Under a drone, a camera mount rests on rubber balls at four corners. At each corner three balls stand on one of these parts, which itself hangs from a post.

From the post's axis: the post is a 6 mm hexagon that ends on the part's top face, held by an M3 button screw from below. The balls are 15 mm across and 10 mm high, and need equal shares of the load. Each snaps by a groove into a 7 mm hole in a 2 mm panel, with a 9.6 mm flange on either side. They must touch neither the post nor each other when squeezed. The same hole pattern will be used in the board above.

The load is 1.6 N at rest and 8.1 N in a hard landing. Should a ball tear, the part has to catch the board, whose hole for the post is 10 mm wide. 1,200 a year.

Equal shares mean three balls at 120° on one circle. A radius of 13.5 mm leaves 2.5 mm between ball and post corner and 8.4 mm between balls, so they can bulge freely.

The piece is a disc 41 mm across, routed from the 2 mm laminate that the balls' grooves need. Outside each 7 mm hole 3.5 mm of material remains, and the flange bears on it all round. At 41 mm the disc is also far too large for the board's 10 mm hole, so a torn ball cannot drop the camera.

Stress is no issue: 8.1 N spread over three balls gives only a few megapascals. That allows three 5 mm holes between the balls, which save a little mass. The centre hole is 3.2 mm for the M3 screw. The disc has no top or bottom, so it cannot be fitted upside down.

The part in build123d (millimetres):

```python
"""Damper disc."""

from build123d import *

CLEAR = {2: 2.2, 2.5: 2.7, 3: 3.2}          # close clearance holes
PLATE = 2
DAMPER_NECK = 7
DISC_D = 41
BALL_R = 13.5
BALLS = (0, 120, 240)
LIGHTENING_D = 5

with BuildPart() as disc:
    Cylinder(DISC_D / 2, PLATE, align=(Align.CENTER, Align.CENTER, Align.MIN))
    Hole(CLEAR[3] / 2)
    with PolarLocations(BALL_R, len(BALLS)):
        Hole(DAMPER_NECK / 2)
    with PolarLocations(BALL_R, len(BALLS), 60):
        Hole(LIGHTENING_D / 2)

result = disc.part
```
